A small robot hangs each of its two drive motors from a 3 mm deck. Design the piece between motor and deck; we need 4,000 a year.

Measure from the motor's mounting face and the deck's surface:

- The motor is a NEMA 17: 42 mm square, 22 x 2 mm pilot, four M3 screws on a 31 mm square. Its axle is 30 mm from the deck, and its body extends inboard over the deck.
- The deck has M3 holes 5 and 28 mm inboard, 16 mm each side of the axle. M3 nuts, 2.4 mm high, sit on your side.
- On the axle's line the deck also has a 4.5 mm hole 11 mm inboard, and a slot 5 x 4.5 mm, long side inboard, at 29 mm. Use them to set position and direction.
- The deck ends 3 mm outboard.
- The wheel, 28 mm outboard, brings 13 N toward the deck and 10 N sideways at the floor, 34 mm beyond the axle. The motor, 38 mm long, weighs 2.7 N and twists with 0.4 N m.
- Dry rooms; the motor's 8.7 W must reach the deck.

A plain angle joins the two faces and conducts heat. At 4,000 a year a die pays its way, so it is stamped and bent from 2.5 mm DC01 steel, then powder-coated. It is 42 mm wide, like the motor, so the strip needs no side trimming.

The weakest section runs through the foot holes by the bend: (13 x 33 + 2.7 x 14 + 10 x 63) / (34.8 x 2.5² / 6) = 30 MPa, which is low for this steel. The 2.5 mm thickness also swallows the 2 mm pilot.

Two 4 mm pegs, half-sheared 1.3 mm out of the foot, drop into the deck's hole and slot, so no loose dowels are needed. The bore is 22.5 mm and the screw holes 3.6 mm, which leaves room for the coating.

The foot holes nearest the motor's face start 1.7 mm from the bend. Pierced flat, they would be pulled oval, so they are drilled after bending. The inside radius of 1.5 mm keeps clear of the nuts.

The model, in FreeCAD:

```python
"""Bracket. The foot lies on z = 0 toward -x; the motor bears on x = 0."""

import math

import FreeCAD as App
import Part
from FreeCAD import Vector

EDGE = 0.3  # radius round the pegs' tips
AXLE_DROP = 30  # axle to the deck's face
BRACKET_T, BEND_R, FOOT_R, UPRIGHT_R = 2.5, 1.5, 5, 7
FOOT_L, FOOT_HOLE_X = 36, (5, 28)  # from the motor's face
FOOT_HOLE_Y = 16  # each side of the axle
PILOT_HOLE, BRACKET_HOLE = 22.5, 3.6  # take the NEMA 17 pilot and M3 screws after powder coating
FOOT_PEG_X, FOOT_PEG_D, FOOT_PEG_H = (11, 29), 4, 1.3
FRAME = 42
BOLT_SQUARE = 31
TOL = 1e-4

top = AXLE_DROP + FRAME / 2

# Section at y = -FRAME / 2, with both bend radii about one centre
y = -FRAME / 2
bend_z = BRACKET_T + BEND_R
outer_r = BEND_R + BRACKET_T
diagonal = math.sqrt(0.5)
outer_start = Vector(-BEND_R, y, 0)
outer_mid = Vector(-BEND_R + outer_r * diagonal, y, bend_z - outer_r * diagonal)
outer_end = Vector(BRACKET_T, y, bend_z)
inner_start = Vector(0, y, bend_z)
inner_mid = Vector(-BEND_R + BEND_R * diagonal, y, bend_z - BEND_R * diagonal)
inner_end = Vector(-BEND_R, y, BRACKET_T)
upright = Part.makePolygon([outer_end, Vector(BRACKET_T, y, top), Vector(0, y, top), inner_start])
foot = Part.makePolygon([inner_end, Vector(-FOOT_L, y, BRACKET_T), Vector(-FOOT_L, y, 0), outer_start])
section = Part.Wire(
    [Part.Arc(outer_start, outer_mid, outer_end).toShape()]
    + upright.Edges
    + [Part.Arc(inner_start, inner_mid, inner_end).toShape()]
    + foot.Edges
)
bracket = Part.Face(section).extrude(Vector(0, FRAME, 0))

# Round the corners of the foot and of the upright
foot_corners = [
    e for e in bracket.Edges
    if abs(e.CenterOfMass.x + FOOT_L) < TOL and abs(e.Length - BRACKET_T) < TOL
]
bracket = bracket.makeFillet(FOOT_R, foot_corners)
upright_corners = [
    e for e in bracket.Edges
    if abs(e.CenterOfMass.z - top) < TOL and abs(e.Length - BRACKET_T) < TOL
]
bracket = bracket.makeFillet(UPRIGHT_R, upright_corners)

# Motor's pilot and screws
cuts = [Part.makeCylinder(PILOT_HOLE / 2, BRACKET_T, Vector(0, 0, AXLE_DROP), Vector(1, 0, 0))]
for dy in (-BOLT_SQUARE / 2, BOLT_SQUARE / 2):
    for dz in (-BOLT_SQUARE / 2, BOLT_SQUARE / 2):
        cuts.append(Part.makeCylinder(BRACKET_HOLE / 2, BRACKET_T, Vector(0, dy, AXLE_DROP + dz), Vector(1, 0, 0)))

# Foot's screws
for x in FOOT_HOLE_X:
    for way in (-1, 1):
        cuts.append(Part.makeCylinder(BRACKET_HOLE / 2, BRACKET_T, Vector(-x, way * FOOT_HOLE_Y, 0)))

# Each peg leaves a pit above it; the die's roll at its tip is the lead-in
pegs = []
for x in FOOT_PEG_X:
    peg = Part.makeCylinder(FOOT_PEG_D / 2, FOOT_PEG_H, Vector(-x, 0, -FOOT_PEG_H))
    tip = [e for e in peg.Edges if abs(e.CenterOfMass.z + FOOT_PEG_H) < TOL]
    pegs.append(peg.makeFillet(EDGE, tip))
    cuts.append(Part.makeCylinder(FOOT_PEG_D / 2, FOOT_PEG_H, Vector(-x, 0, BRACKET_T - FOOT_PEG_H)))

result = bracket.cut(cuts).multiFuse(pegs).removeSplitter()
Part.show(result)
```
